- One leg of a carrying handle on a lift-off cassette adapter. Two legs and a bar make a handle; each adapter has two, so 1,200 legs are needed a year.
- Datum: the adapter's side face. The edge there is 22 mm thick, and the leg's axis is 14 mm above its underside.
- A joint may reach 17 mm into the edge. Tools reach it only from below.
- The bar is Ø12 stainless, parallel to the edge, its axis 29 mm out. Bar and legs become one smooth piece before they are fitted, and the legs may then stand 0.5 mm out of place.
- Load: the adapter weighs 30 N. When one hand holds it level by one handle, the weight acts 126 mm inside the side face.
- Bare hands or gloves, clean room, isopropanol.

The leg continues the bar's 12 mm diameter and ends in a 45° mitre at 29 mm, so the two can be welded and polished into one corner without a ledge for dirt. That leaves 23 mm for the fingers. It is turned from 304, the grade that welds and polishes with the bar.

At the adapter the diameter drops to an 8 mm spigot, 16 mm long. The shoulder stops against the edge. A 9 mm hole in the adapter takes up the welded handle's error.

A neck of 7 mm diameter, 4.2 mm wide and centred 8 mm in, receives the tip of an M4 set screw from below. The screw presses the spigot against the top of its hole, and the neck's sides keep it from pulling out.

With 15 N a leg, acting 118 mm from the neck, the neck carries 1.8 N m and sees about 53 MPa.

The model, in CadQuery:

```python
"""Handle post, drawn upright: z = 0 is the adapter's side face, +Z points out of it, and the bar runs toward +X."""

import cadquery as cq

HANDLE_D = 12
HANDLE_REACH = 29
SPIGOT_D, SPIGOT_L, SPIGOT_NECK = 8, 16, (7, 4.2)  # the set screw's tip stands in the neck

post = (
    cq.Workplane("XY")
    .circle(HANDLE_D / 2)
    .extrude(HANDLE_REACH + HANDLE_D)
    .union(cq.Workplane("XY").circle(SPIGOT_D / 2).extrude(-SPIGOT_L))
    .faces("<Z")
    .edges()
    .chamfer(0.5)
)

neck = (
    cq.Workplane("XY", origin=(0, 0, -SPIGOT_L / 2 - SPIGOT_NECK[1] / 2))
    .circle(SPIGOT_D)
    .circle(SPIGOT_NECK[0] / 2)
    .extrude(SPIGOT_NECK[1])
)

mitre = (
    cq.Workplane("XZ", origin=(0, 0, HANDLE_REACH))
    .polyline(
        [
            (-2 * HANDLE_D, 2 * HANDLE_D),
            (2 * HANDLE_D, -2 * HANDLE_D),
            (2 * HANDLE_D, 2 * HANDLE_D),
        ]
    )
    .close()
    .extrude(HANDLE_D, both=True)
)

result = post.cut(neck).cut(mitre)
```
